Two identical plain bearings carry the lower ends of two gear shafts in a servo's aluminium case, so we need 3,000 a year. One shaft turns at up to 140 rpm, the other at 560, in grease.

Each sits in a reamed 6 mm hole; the shorter hole is 2.6 mm deep. The journals are hardened steel, ground to 3.97 mm. One has a 0.4 mm fillet where it meets its gear. The gears also rest on the bearing, which must hold them 0.3 mm off the case. The one at the slower shaft's bearing runs free on that shaft, at up to 2,060 rpm. Round one hole the case's face is only 8.6 mm across.

The worst load is 490 N when the servo stalls and a third of that in running. On that shaft the full journal diameter ends 2.15 mm below the case's face.

A ball bearing for a 4 mm shaft doesn't fit a 6 mm hole, and the speeds are low, so I use a plain bush of phosphor bronze, turned from bar and reamed to 4 mm. The press fit closes the bore by about 0.01 mm, so on the 3.97 mm journal about 0.02 mm of running play is left, which is enough in grease.

Below the flange it is 2.5 mm long, so it stays inside the shorter hole. The outside is 6.02 mm, a light press fit in aluminium, with a 0.3 mm chamfer to start it. The flange is 0.3 mm thick and 7.5 mm across: it sets the gear's height and takes its end thrust, and it stays on the 8.6 mm face. The free gear rubs on it at up to 0.8 m/s, but spur teeth hardly push endwise, so greased bronze bears that too.

A 0.4 mm chamfer at the mouth clears the journal's fillet. What is left in contact is 2.15 + 0.3 - 0.4 = 2.05 mm, so the pressure is 490 / (4 × 2.05) = 60 MPa at stall and 20 MPa in running.

The model, in build123d:

```python
"""Axle bush."""

from build123d import *

EDGE = 0.3  # chamfer of edges and lead-ins
JOURNAL_FILLET = 0.4
LIGHT_PRESS = 0.02  # of the bush in aluminium, on the diameter
JOURNAL_D = 4
BUSH_D = 6
BUSH_LENGTH = 2.5
FLANGE_D = 7.5
FLANGE = 0.3
JOURNAL_MOUTH_D = JOURNAL_D + 2 * JOURNAL_FILLET  # the chamfer at the mouth clears the journal's fillet


def half_section(points):
    """The half section of a round piece, from (diameter, height) pairs."""
    with BuildSketch(Plane.XZ) as section:
        Polygon(*[(d / 2, z) for d, z in points], align=None)
    return section.sketch


length = BUSH_LENGTH

outside = BUSH_D + LIGHT_PRESS
with BuildPart() as sleeve:
    revolve(half_section([(JOURNAL_D, -length), (outside - 2 * EDGE, -length), (outside, EDGE - length), (outside, 0),
                          (FLANGE_D, 0), (FLANGE_D, FLANGE), (JOURNAL_MOUTH_D, FLANGE), (JOURNAL_D, FLANGE - JOURNAL_FILLET)]), Axis.Z)

result = sleeve.part
```
